- Hangs a rover's unsteered rear wheel under its suspension arm. A left and a right one are needed each year.
- Datum: the vertical line through the wheel's centre, where it meets this piece's underside, 254 mm above the ground.
- Above: the arm, a level box tube 12.7 wide and 25.4 high, runs fore and aft 42 mm inboard of the datum and rests on this piece.
- Two saddles hold the tube down, 30 mm ahead of the datum and 30 behind. Each is 30 mm wide and 9.5 thick, with two M4 screws 21.6 mm apart.
- Below: a 50 mm round spacer with six M3 screws on a 28 mm circle, coming up from underneath.
- Wheel loads: 160 N up, 80 N sideways at the ground.

The arm lies beside the wheel's centre line, so this plate works in bending: 160 N × 42 mm plus 80 N × 254 mm, about 27 N m. I use 7.9 mm 6061-T6, cut by laser and then drilled and tapped, so that both sets of screws need no nuts.

It measures 94 × 72 mm: out to 58 mm inboard for the saddles, and to 36 mm in the other three directions. The two outboard corners are rounded by 30 mm, since nothing is fixed there.

Under the tube I cut a window of 14.7 × 44 mm, which saves 14 g. It leaves 28 mm of width there, and a stress of about 92 MPa, a third of the yield. It stops short of the saddles, so the tube is clamped on solid metal.

All holes are tapped right through and the plate is symmetrical fore and aft. One shape therefore serves both sides; it is simply turned over.

CAD program (CadQuery, mm):

```python
"""Rear mount."""

import cadquery as cq

T8 = 7.94
ROCKER_X = 280
LEG_W = 12.7
WHEEL_X = 322
CLAMP_W = 30
CLAMP_PITCH = 21.6
CLAMP_X = ROCKER_X - WHEEL_X
REAR_CLAMPS = (-30, 30)
STEER_RING_COUNT = 6
STEER_RING_INNER_PCD = 28


def clamp_screws(rows):
    return [(CLAMP_X + s * CLAMP_PITCH / 2, y) for y in rows for s in (-1, 1)]


x0, y = CLAMP_X - CLAMP_W / 2 - 1, REAR_CLAMPS[1] + 6

leg_slot = (
    cq.Workplane("XY")
    .box(LEG_W + 2, 44, T8, centered=(True, True, False))
    .edges("|Z")
    .fillet(4)
    .translate((CLAMP_X - 3, 0, 0))
)

mount = (
    cq.Workplane("XY")
    .box(y - x0, 2 * y, T8, centered=(False, True, False))
    .translate((x0, 0, 0))
    .edges("|Z and <X")
    .fillet(3)
    .edges("|Z and >X")
    .fillet(30)
    .cut(leg_slot)  # under the leg
    .faces(">Z")
    .workplane(origin=(0, 0, T8))
    .polarArray(STEER_RING_INNER_PCD / 2, 0, 360, STEER_RING_COUNT)
    .hole(3)
    .pushPoints(clamp_screws(REAR_CLAMPS))
    .hole(4)
)

result = mount
```
